When a foam sprayer isn't in use, its gun hangs upright behind the tank, lance down, in two of these, one 100 mm above the other. The datum is the tank's axis.

- Tank: stainless 304 shell, 430 mm outside, 2 mm wall.
- Lance's centre line: 285 mm behind the axis and 75 mm to one side.
- The lance has a rubber grip. At each holder it has a seat 35 mm in diameter and 5 mm high; at the upper one a 44 mm collar rests on top. When the gun is lifted 15 mm, no more than 28 mm of grip is left at either holder.
- The gun then leaves straight backward, one-handed, without aiming. It must not leave unless lifted.
- Load: 15 N of gun, and 100 N when somebody leans on it.
- Wet hall.
- 3,000 a year.

Lift, then pull: that suggests a keyhole. A 36 mm hole takes the 35 mm seat with 0.5 mm of play all round, and a 30 mm slot leads out of it to the rear. The seat can't pass the slot, but the 28 mm grip can once the gun is lifted. The slot flares to 52 mm at its mouth, so the lance finds its own way in, and the mouth's corners are rounded to spare the rubber.

The piece is a flat plate, laser cut from 5 mm stainless 304 with no bends. Its thickness equals the seat's height, and the collar rests on the rim of the hole. The inner end is cut to the tank's 215 mm radius for welding.

It is 60 mm wide. A hand's 100 N acts about 84 mm from the tank: 8.4 Nm on 60 x 5 mm gives 34 MPa. The same plate serves at both heights.

CAD program (CadQuery, mm):

```python
"""Lance holder. A keyhole fork: the lance's grip passes its flared slot, and the grip's seat drops into its hole.

The origin is on the lance's centre line, at the plate's underside; y points to the rear, z up.
The tank's axis stands at x = 75, y = -285.
"""

import cadquery as cq

TANK_R = 215
GUN_X = -75
GUN_Y = 285
HOLDER_W = 60
HOLDER_T = 5
HOLDER_HOLE = 36
HOLDER_SLOT, HOLDER_THROAT, HOLDER_MOUTH, HOLDER_TIP = 30, 13, 52, 32

flank = [(HOLDER_SLOT / 2, 0), (HOLDER_SLOT / 2, HOLDER_THROAT), (HOLDER_MOUTH / 2, HOLDER_TIP)]
slot = cq.Workplane("XY").polyline(flank + [(-x, y) for x, y in flank[::-1]]).close().extrude(HOLDER_T)
hole = cq.Workplane("XY").circle(HOLDER_HOLE / 2).extrude(HOLDER_T)
tank = cq.Workplane("XY").center(-GUN_X, -GUN_Y).circle(TANK_R).extrude(HOLDER_T)

holder = (
    cq.Workplane("XY", origin=(0, HOLDER_TIP - GUN_Y, 0))
    .box(HOLDER_W, GUN_Y, HOLDER_T, centered=(True, False, False))
    .cut(slot)
    .cut(hole)
    .edges("|Z")
    .edges(cq.selectors.BoxSelector((-HOLDER_W, 1, -1), (HOLDER_W, HOLDER_TIP + 1, HOLDER_T + 1)))
    .fillet(2)
    .cut(tank)
)

result = holder
```
